A welding robot carries its wire spool on the left of its turret. This bracket joins the two.

Datum: the centre of the four threads in the turret's upright pad; x forward, z up. The pad has four M10 threads at x = ±50, z = ±30. The spool's axis lies at x = -210, z = 127, square to the pad. A spindle flange 92 mm across sits against the bracket's inner face, with a 50 mm spigot. Three M8 screws come through it from behind; from the spool's axis they lie at (10, -36), (-36, 9) and (26, 27). A flat guard disc lies on the outer face, held by two M5 screws from outside at (127, -89) and (75, -136) from the same axis.

Full spool and holder weigh about 17 kg, centred 60 mm outside the bracket's mid-plane. The turret starts and stops briskly. Spatter and dust. 1,500 a year.

Pad and spindle flange meet the bracket in one plane, so a flat plate will do, with no bend or weld to go out of true. It is laser cut from S235 and powder coated.

The thickness comes from the threads. At 8 mm the M8 screws have one diameter of thread in the plate itself, so nothing loose is needed under the spool.

From the pad the plate runs up and back as a broad strip, about 100 mm wide at the spindle. The load is 17 × 9.81 = 167 N, and 60 mm off the plate it bends it with 10 N m. The weakest section lies across the spindle's hole, where about 43 mm of steel remains. Stress there is 10,000 / (43 × 8² / 6) = 22 MPa. That leaves ample margin for hard stops, and keeps the spool from nodding.

The spigot's hole is 50.6 mm and the pad's holes are 11 mm. All outer corners are rounded, as people pass close by.

The part in CadQuery (millimetres):

```python
"""Spool bracket.

X forward, Y to the robot's left, Z up, from the turret's turning axis at the underside of the robot's foot.
The brief's datum, on the pad's face, lies at (0, 188, 220).
"""

import math
import cadquery as cq

CLEAR = {3: 3.4, 4: 4.5, 5: 5.5, 6: 6.6, 8: 9, 10: 11, 12: 13.5, 16: 18}
SPOOL_PAD_Y = 188
SPOOL_X, SPOOL_Z, SPOOL_PCD, SPOOL_PLATE_T = -210, 347, 74, 8


def polar(r, degrees):
    return r * math.cos(math.radians(degrees)), r * math.sin(math.radians(degrees))


SPOOL_BOLTS = [(x, z) for x in (-50, 50) for z in (190, 250)]
SPOOL_AT = cq.Plane(origin=(SPOOL_X, SPOOL_PAD_Y + SPOOL_PLATE_T, SPOOL_Z), xDir=(1, 0, 0), normal=(0, 1, 0))
DISH_HOLES = [polar(155, a) for a in (35, 61)]
SPINDLE_PILOT = 50

pad_face = cq.Workplane("XZ", origin=(0, SPOOL_PAD_Y, 0))

plate = (
    pad_face
    .polyline([(68, 172), (68, 268), (-62, 268), (-212, 418), (-281, 349), (-134, 172)])
    .close()
    .extrude(-SPOOL_PLATE_T)
    .edges("|Y").edges("not >X").fillet(30)
    .edges("|Y").edges(">X").fillet(14)
)

result = (
    plate
    .copyWorkplane(pad_face)
    .pushPoints(SPOOL_BOLTS).hole(CLEAR[10])
    .copyWorkplane(cq.Workplane(SPOOL_AT))
    .pushPoints([(0, 0)]).hole(SPINDLE_PILOT + 0.6)
    .polarArray(SPOOL_PCD / 2, 74, 360, 3).hole(8)
    .pushPoints(DISH_HOLES).hole(5)
)
```
